The tail fin of a model aeroplane for schools: it has no working duty, but it sticks up and gets knocked.

- It stands upright on the centre line of a flat wooden tail. The slot there is 14.5 mm long, 2.7 mm wide and 2.5 mm deep.
- From the middle of that slot, the tail's top face runs 15.3 mm aft and then ends.
- A finger needs room at a switch ahead: stay aft of 25 mm in front of the slot's middle.
- The storage bay leaves 58 mm aft of the slot's middle and 50 mm above the tail's top face.
- A sideways knock of 5 N at the top edge must not break it.
- Swept, jet-like outline.
- 1,000 a year; replacements are sold singly.

The knock bends the fin at its foot, so height and tab length are chosen together. At 32 mm high, 5 N gives 160 N mm. The tab fills the slot less 0.2 mm of glue play: 14.3 mm long and 2.5 mm thick. That makes 11 MPa in MDF, which breaks at about 30.

MDF sheet of 2.5 mm fits the 2.7 mm slot, and laser cutting lets us make one replacement as easily as a batch.

The foot reaches 12.2 mm ahead of the slot's middle and on past the tail's end, so the plate also sits on the deck on both sides of the tab. Both edges sweep back, and a small spur at the top ends 35.3 mm aft, inside the bay. The front top corner is rounded to 1 mm. A line scored 0.3 mm deep marks a panel.

CAD program (OpenSCAD, mm):

```openscad
// Fin, drawn lying flat: x runs aft from the slot's middle, y up from the tail's top face, and the centre line lies at z = T / 2.

$fn = 96;

T = 2.5;                     // sheet thickness; it must go into the tail's 2.7 mm slot
PLAY = 0.2;                  // glue gap of the tab: twice the laser's scatter
LEAD_IN = 0.4;               // chamfer on tabs
FIN_SLOT_L = 14.5;
SCORE_W = 0.2;
SCORE_DEPTH = 0.3;
BRIDGE_W = 0.6;
STUB = 0.2;
FIN_BRIDGES = [[11, 30.5], [20, 3.5]];
CORNER_R = 1;
FIN_ROOT = [-12.2, 18.5];
FIN_H = 32;
FIN_TOP_FRONT = 12.2;
SPUR_X = 31.5;
SPUR_END = 35.3;
SPUR_H = 3.1;
FIN_SEAM = [[-2.7, 3.4], [17.5, 28.4]];
eps = 0.01;

// the ends of the leading and trailing edges
LEADING = [[FIN_ROOT[0], 0], [FIN_TOP_FRONT, FIN_H]];
TRAILING = [[FIN_ROOT[1], 0], [SPUR_X, FIN_H - SPUR_H]];

function direction(line) = let (d = line[1] - line[0]) atan2(d[1], d[0]);

// The place on a line that lies nearest to the point.
function nearest(point, line) =
    let (d = line[1] - line[0])
    line[0] + d * (((point - line[0]) * d) / (d * d));

// The tab for a slot of that length, with lead-ins, standing down from y = 0.
module tab(slot, length) {
    half = (slot - PLAY) / 2;
    polygon([
        [-half, 1], [-half, LEAD_IN - length], [LEAD_IN - half, -length],
        [half - LEAD_IN, -length], [half, LEAD_IN - length], [half, 1]
    ]);
}

// The stub of a bridge on the edge, nearest to the point.
module bridge(point, edge) {
    translate(nearest(point, edge))
        rotate(direction(edge))
            square([BRIDGE_W, 2 * STUB], center = true);
}

// The fin's outline, with its top front corner rounded.
module outline() {
    turn = direction(LEADING);
    steps = ceil($fn * turn / 360);
    centre = [FIN_TOP_FRONT + CORNER_R * tan(turn / 2), FIN_H - CORNER_R];
    polygon(concat(
        [LEADING[0], TRAILING[0], TRAILING[1],
         [SPUR_END, FIN_H - SPUR_H], [SPUR_END, FIN_H]],
        [for (i = [0:steps])
            let (a = 90 + turn * i / steps)
            centre + CORNER_R * [cos(a), sin(a)]]
    ));
}

module seam() {
    translate([FIN_SEAM[0][0], FIN_SEAM[0][1], T - SCORE_DEPTH])
        rotate(direction(FIN_SEAM))
            translate([0, -SCORE_W / 2, 0])
                cube([norm(FIN_SEAM[1] - FIN_SEAM[0]), SCORE_W, SCORE_DEPTH + eps]);
}

difference() {
    linear_extrude(height = T)
        union() {
            outline();
            bridge(FIN_BRIDGES[0], LEADING);
            bridge(FIN_BRIDGES[1], TRAILING);
            tab(FIN_SLOT_L, T);
        }
    seam();
}
```
